This lower shell closes the body of a 160 g palm-launched camera drone, stands it on floor or hand, and lets cooling air in; 500,000 a year, for outdoor use. From the middle of the rotors (x left, y aft, floor z = 0), it meets the 38 mm wide upper shell at z = 15, stepping up to 21.3 between y = 54 and 57, and is held by 1.4 mm screws to posts at x = ±13.6, y = -39.5 and 35.5. Inside lie heat-sink fins (x ±9, y -40.5 to 26, tips at z = 4.2); a 6.6 mm lens at y = 55 and an 8 x 4.4 mm ranger at y = 42 look down, three 6.7 x 4.2 mm keys sit in the left flank at y = 9.6, 17.4 and 25.2, z = 10.8, and a tail radio takes two 1.4 mm screws at x = ±11, z = 12.8, y = 64.1. In front, a camera gimbal turns about y = -60, z = 22.4; its bay takes this shell's front ahead of y = -48, 30 mm wide and from z = 6.5 up. At the tail, the upper shell has a tab round the USB-C socket, 13 mm wide and down to z = 18. It also has a slot for leads in each side, at y = -49.6 to -45.6, whose lower part this shell shuts.

Openings on the belly, both flanks and the tail decide how this shell is made. I mould it in PA6 with 0.8 mm walls: the cavity draws downward, one slide forms each flank's openings, and a third forms the tail bosses.

The belly lies 2.4 mm above the floor on two skids, 1.5 mm wide at the foot, so air can reach the slots when the drone stands. Eight slots, 1.5 mm wide at a pitch of 2.5 mm, run under the fins in two lengths. The bars between them are 1 mm. Six vents in each flank add side air.

Each screw sits in a tower, with its head sunk to z = 14.1. That leaves 0.9 mm of plastic under the head and 3.1 mm of a 4 mm screw in the post.

The rear feet run up into the tail bosses and support them from below. Lens and ranger get holes with 0.1 mm of play.

The part in CadQuery (millimetres):

```python
"""Hull."""

import math
import cadquery as cq

WALL = 0.8
DRAFT = 1.0
SIDES = (1, -1)  # left, right
FUSELAGE = [(-73, 17.0, 12.1, 40.3, 2.6, 0), (-50, 17.5, 12.3, 40.8, 2.4, 0), (-25, 18.6, 12.7, 40.7, 2.4, 0),
            (0, 19.0, 12.8, 39.8, 2.4, 0), (24, 18.9, 12.9, 37.9, 2.4, 0), (40, 18.6, 13.0, 35.9, 2.4, 0),
            (48, 18.3, 13.0, 34.7, 2.4, 4), (54, 17.7, 12.6, 33.8, 2.4, 12), (58.5, 16.1, 11.4, 33.0, 2.5, 32),
            (62, 12.8, 9.2, 32.1, 2.8, 50), (64.6, 8.4, 6.1, 30.7, 3.7, 65), (65.8, 4.2, 3.2, 28.8, 5.4, 78)]
CROWN_RISE = 1.3
WAIST_Z = 23
SEAM_Z, TAIL_SEAM_Z, SEAM_STEP, CHIN_Y = 15, 21.3, (54, 57), -54.6
NOSE = [(-46.5, 41.8), (-70.6, 26.2), (-70.6, 15.6), (-55, 14.4), (-51, 11), (-50.4, 6.3), (-43, 1.8)]  # side view: y, z
CHIN_HALF, BAY_Z, BAY_R, BAY_BACK = 15, (6.5, 38.2), 8, -44
PASSAGE_Y = (-49.6, -45.6)
PILOT = 1.1
CLEAR = 1.6
HEAD_BORE = 3.0
POST_D, PILOT_DEPTH = 3.2, 3.7
HULL_SCREWS = [(13.6, -39.5), (13.6, 35.5)]
HULL_SEAT_Z = 14.1
TAIL_BOSS_X, TAIL_BOSS_Z, TAIL_BOSS_Y, TAIL_BOSS_D = 11, (12.8, 26.8), 64.1, 4.6
WELL_DRAFT = 0.6
SKID_X, SKID_W, SKID_Y, FOOT_Y = 11.6, 1.5, (-37, 27), 46
SLOTS, SLOT_PITCH, SLOT_W, SLOT_RUNS = 8, 2.5, 1.5, [(-48.6, -12), (-10.8, 25)]  # the grille under the heat sink
VENT_Y, VENT_Z, VENT = (-32.5, -22.8, -13.1), (8.9, 12.1), (7, 2.3)
RECESS, RECESS_RIM = 0.15, 0.7  # round each pair of vents, and round the keys
CHIN_RIBS, CHIN_RIB_Y, CHIN_RIB_Z = 5, (-47.4, -44.4), 10.4  # the grille under the camera
KEY_Y, KEY_Z, KEY = (9.6, 17.4, 25.2), 11.1, (6.7, 4.2)
KEY_SEAT_X = 16
KEY_LEAN = 14
DRAIN_AT, DRAIN_D = (58.6, 17.6), 1.3  # y, z
FISHEYE_Y, FISHEYE_D = (57.6, 55), 6.6  # upper, lower
FISHEYE_SEAT = (28.6, 6.4)
DISH_D = (9.4, 11.8)
DISH_Z = (31.2, 4)
RANGER_Y, RANGER = 42, (8, 4.4)
GIMBAL_Z = 22.4


def outline(points, radius=0.0):
    """A flat sketch through points, with rounded corners."""
    sketch = cq.Sketch().polygon([*points, points[0]])
    if radius:
        sketch = sketch.reset().vertices().fillet(radius)
    return sketch.reset()


def rounded(x, y, radius=0.0):
    """A rectangle over the spans x and y."""
    return outline([(x[0], y[0]), (x[1], y[0]), (x[1], y[1]), (x[0], y[1])], radius)


def about(middle, size):
    return middle - size / 2, middle + size / 2


def prism(face, start, end, draft=0.0, along="z"):
    """The face drawn from start to end along an axis, narrowing by draft. Along y the face is in x and z, along x in y and z."""
    plane, origin, way = {"z": ("XY", (0, 0, start), 1), "y": ("XZ", (0, start, 0), -1), "x": ("YZ", (start, 0, 0), 1)}[along]
    return cq.Workplane(plane, origin=origin).placeSketch(face).extrude(way * (end - start), taper=draft)


def block(x, y, z):
    return prism(rounded(x, y), *z)


def peg(at, d, start, end, draft=0.0, along="z"):
    """A round pin that narrows from start to end."""
    height, way = abs(end - start), math.copysign(1, end - start)
    origin, axis = {"z": ((*at, start), (0, 0, way)), "y": ((at[0], start, at[1]), (0, way, 0)), "x": ((start, *at), (way, 0, 0))}[along]
    origin, axis = cq.Vector(*origin), cq.Vector(*axis)
    if draft:
        pin = cq.Solid.makeCone(d / 2, d / 2 - height * math.tan(math.radians(draft)), height, origin, axis)
    else:
        pin = cq.Solid.makeCylinder(d / 2, height, origin, axis)
    return cq.Workplane(obj=pin)


def both(shape):
    """The shape and its mirror image on the right side."""
    return shape.mirror("YZ", (0, 0, 0), union=True)


def polar(radius, angle):
    return radius * math.cos(math.radians(angle)), radius * math.sin(math.radians(angle))


def section(y, half, crown, top, belly):
    """The fuselage across y: an arched crown, sloping shoulders, and flanks that turn into the belly."""
    crease = top - CROWN_RISE * crown / 12.8
    rise = crease - WAIST_Z
    shoulder = [(crown, crease), (crown + 0.62 * (half - crown), crease - 0.25 * rise), (0.982 * half, WAIST_Z + 0.45 * rise),
                (half, WAIST_Z)]
    flank = [(half, WAIST_Z), (0.987 * half, 12), (0.87 * half, belly), (0.54 * half, belly)]
    edges = [cq.Edge.makeBezier([cq.Vector(side * x, y, z) for x, z in run]) for side in SIDES for run in (shoulder, flank)]
    edges.append(cq.Edge.makeBezier([cq.Vector(crown, y, crease), cq.Vector(0, y, 2 * top - crease), cq.Vector(-crown, y, crease)]))
    edges.append(cq.Edge.makeLine(cq.Vector(flank[-1][0], y, flank[-1][1]), cq.Vector(-flank[-1][0], y, flank[-1][1])))
    return cq.Wire.assembleEdges(edges)


def even(rows, count=23):
    """Rows at even steps, on curves that pass through the given ones and never overshoot them."""
    steps = [math.dist(a[:2], b[:2]) ** 0.6 for a, b in zip(rows, rows[1:])]
    rates = [[(v - u) / h for u, v in zip(a, b)] for a, b, h in zip(rows, rows[1:], steps)]
    slopes = [rates[0], *([2 * p * q / (p + q) if p * q > 0 else 0 for p, q in zip(a, b)] for a, b in zip(rates, rates[1:])), rates[-1]]
    out = []
    for i in range(count):
        s, k = i * sum(steps) / (count - 1), 0
        while k < len(steps) - 1 and s > steps[k]:
            s, k = s - steps[k], k + 1
        t, h = s / steps[k], steps[k]
        out.append([(1 + 2 * t) * (1 - t) ** 2 * a + t * (1 - t) ** 2 * h * p + t * t * (3 - 2 * t) * b + t * t * (t - 1) * h * q
                    for a, b, p, q in zip(rows[k], rows[k + 1], slopes[k], slopes[k + 1])])
    return out


def fuselage(wall=0.0):
    """The fuselage's skin, or the room behind a wall."""
    sections = []
    for y, half, crown, top, belly, turn in even(FUSELAGE):
        across, back = polar(1, turn)
        sections.append(section(y - wall * back, half - wall * across, crown - 0.45 * wall * across, top - wall, belly + wall))
    return cq.Workplane(obj=cq.Solid.makeLoft(sections))


def nose(inset=0.0):
    """What lies behind the nose's side profile."""
    profile = outline([*NOSE, (NOSE[-1][0], -5), (90, -5), (90, 45), (NOSE[0][0], 45)])
    profile = profile.vertices(cq.selectors.BoxSelector((-80, 15, -1), (-52.5, 40, 1))).fillet(4).reset()
    profile = profile.vertices(cq.selectors.NearestToPointSelector((*NOSE[4], 0))).fillet(5).reset()
    return prism(profile, -25, 25, along="x").translate((0, inset, 0.6 * inset))


def below_seam():
    """The hull's share of the fuselage; the upper shell keeps a tab round the USB socket."""
    share = prism(outline([(CHIN_Y, -5), (80, -5), (80, TAIL_SEAM_Z), (SEAM_STEP[1], TAIL_SEAM_Z), (SEAM_STEP[0], SEAM_Z),
                           (CHIN_Y, SEAM_Z)]), -25, 25, along="x")
    return share.cut(prism(outline([(-6.4, 18), (6.4, 18), (7, 30), (-7, 30)], 2.6), 60, 82, along="y"))


def bay():
    """The foot of the gimbal bay, with draft on its cheeks."""
    low, high = BAY_Z
    lean = math.tan(math.radians(-DRAFT))
    half = [CHIN_HALF + (GIMBAL_Z - z) * lean for z in (low, high)]
    return prism(outline([(-half[0], low), (half[0], low), (half[1], high), (-half[1], high)], BAY_R), -80, BAY_BACK, along="y")


def tail_pilots(z, end=70.0):
    return both(peg((TAIL_BOSS_X, z), PILOT, TAIL_BOSS_Y - PILOT_DEPTH, end, along="y"))


def fisheye_dish(y, rim, floor):
    return cq.Workplane(obj=cq.Solid.makeCone(DISH_D[1] / 2, DISH_D[0] / 2, floor - rim, cq.Vector(0, y, rim), cq.Vector(0, 0, 1)))


def key_plane():
    """The seat of the key strip inside the hull's left flank: x aft, z outward."""
    across, up = polar(1, -KEY_LEAN)
    return cq.Plane(origin=(KEY_SEAT_X, KEY_Y[1], KEY_Z), xDir=(0, 1, 0), normal=(across, 0, up))


def flank_openings(side):
    """Vents on both flanks, and the keys' holes on the left."""
    half, high = VENT[0] / 2, VENT[1] / 2
    faces = [outline([(y - half + skew - 0.5, z - high), (y + half + skew - 0.5, z - high), (y + half + skew + 0.5, z + high),
                      (y - half + skew + 0.5, z + high)], 0.7)
             for y in VENT_Y for z, skew in zip(VENT_Z, (-0.7, 0.7))]
    if side > 0:
        faces += [rounded(about(y, KEY[0] + 0.2), about(KEY_Z - 0.3, KEY[1] + 0.2), 0.9) for y in KEY_Y]
    return [prism(face, side * 13.6, side * 30, along="x") for face in faces]


def flank_recesses(side):
    """The shallow pocket round each pair of vents, and round the keys."""
    half, low, high = VENT[0] / 2 + RECESS_RIM, VENT_Z[0] - VENT[1] / 2 - RECESS_RIM, VENT_Z[1] + VENT[1] / 2 + RECESS_RIM
    faces = [outline([(y - half - 1.5, low), (y + half - 1.5, low), (y + half + 1.5, high), (y - half + 1.5, high)], 1.3) for y in VENT_Y]
    if side > 0:
        faces.append(rounded(about(KEY_Y[1], KEY_Y[2] - KEY_Y[0] + KEY[0] + 2 * RECESS_RIM), about(KEY_Z - 0.3, KEY[1] + 2 * RECESS_RIM), 1.4))
    floor = fuselage(RECESS)
    return [prism(face, side * 13.6, side * 30, along="x").cut(floor) for face in faces]


def drain(side):
    """The small hole in each side of the tail."""
    return peg(DRAIN_AT, DRAIN_D, side * 13.6, side * 30, along="x")


def hull_room():
    """The hull's hollow, less the grille's ribs, and less its screw towers and the seats of the fisheye and the keys."""
    room = fuselage(WALL).intersect(nose(1.0))
    for x, y in HULL_SCREWS:
        room = room.cut(both(peg((x, y), HEAD_BORE + 2, 0, SEAM_Z + 0.01, DRAFT)))
        room = room.cut(both(prism(rounded((x, 20), about(y, 2.4)), 0, SEAM_Z - 1, DRAFT)))
    room = room.cut(both(prism(rounded(about(TAIL_BOSS_X, POST_D + 0.4), (TAIL_BOSS_Y - PILOT_DEPTH - 1.1, 66)), 0,
                               TAIL_BOSS_Z[0] + POST_D / 2, DRAFT)))
    room = room.cut(peg((0, FISHEYE_Y[1]), DISH_D[1] + 0.6, 0, FISHEYE_SEAT[1], 4))
    room = room.cut(cq.Workplane(key_plane()).placeSketch(rounded(about(0, 27), (-7, 3.3))).extrude(3))
    # the wall is thicker behind the vents' recesses
    backing = block((14.3, 20), (VENT_Y[0] - 6, VENT_Y[-1] + 6), (0, VENT_Z[1] + VENT[1] / 2 - 0.1)).cut(fuselage(WALL + RECESS + 0.1))
    room = room.cut(both(backing))
    for k in range(CHIN_RIBS):
        room = room.cut(prism(rounded(about((k - CHIN_RIBS // 2) * SLOT_PITCH, 0.95), CHIN_RIB_Y, 0.3), 2, CHIN_RIB_Z, WELL_DRAFT))
    return room


hull = fuselage().intersect(nose()).intersect(below_seam())
# skids, and the rear feet that run up into the lower bosses
skid = outline([(SKID_Y[0] - 2, 6), (SKID_Y[0] + 6, 0), (SKID_Y[1] - 1.5, 0), (SKID_Y[1] + 1, 6)], 1)
foot = outline([(FOOT_Y - 2.5, 6), (FOOT_Y + 3, 0), (TAIL_BOSS_Y - 1.6, 0), (TAIL_BOSS_Y - 0.3, TAIL_BOSS_Z[0]),
                (FOOT_Y + 10, TAIL_BOSS_Z[0])], 1)
for x, profile in ((SKID_X, skid), (TAIL_BOSS_X, foot)):
    blade = outline([(x - SKID_W / 2, -0.1), (x + SKID_W / 2, -0.1), (x + SKID_W / 2 + 0.5, 14), (x - SKID_W / 2 - 0.5, 14)])
    hull = hull.union(both(prism(profile, 5, 20, along="x").intersect(prism(blade, -50, 70, along="y"))))
hull = hull.union(both(peg((TAIL_BOSS_X, TAIL_BOSS_Z[0]), TAIL_BOSS_D + 0.5, 58.5, TAIL_BOSS_Y, 3, "y")))
hull = hull.cut(hull_room())
hull = hull.cut(bay().intersect(block((-20, 20), (-80, -48), (0, 20))))
# cooling slots along the belly and up the chin
for start, end in SLOT_RUNS:
    slots = (
        cq.Workplane("XY", origin=(0, (start + end) / 2, 0))
        .rarray(SLOT_PITCH, 1, SLOTS, 1)
        .rect(SLOT_W, end - start)
        .extrude(BAY_Z[0] + 1)
        .edges("|Z")
        .fillet(0.5)
    )
    hull = hull.cut(slots)
for side in SIDES:
    for opening in [*flank_recesses(side), *flank_openings(side), drain(side)]:
        hull = hull.cut(opening)
hull = hull.union(both(prism(rounded((16.35, 17.15), (PASSAGE_Y[0] + 0.2, PASSAGE_Y[1] - 0.2)), SEAM_Z - 0.2, 19.2, WELL_DRAFT)))
for x, y in HULL_SCREWS:
    hull = hull.cut(both(peg((x, y), HEAD_BORE + 0.45, 2, HULL_SEAT_Z, DRAFT)))
    hull = hull.cut(both(peg((x, y), CLEAR, 10, 20)))
hull = hull.cut(fisheye_dish(FISHEYE_Y[1], 1.6, DISH_Z[1])).cut(peg((0, FISHEYE_Y[1]), FISHEYE_D + 0.1, 0, 10))
hull = hull.cut(prism(rounded(about(0, RANGER[0] + 0.1), about(RANGER_Y, RANGER[1] + 0.1), 1.6), 0, 5))
hull = hull.cut(tail_pilots(TAIL_BOSS_Z[0]))

result = hull
```
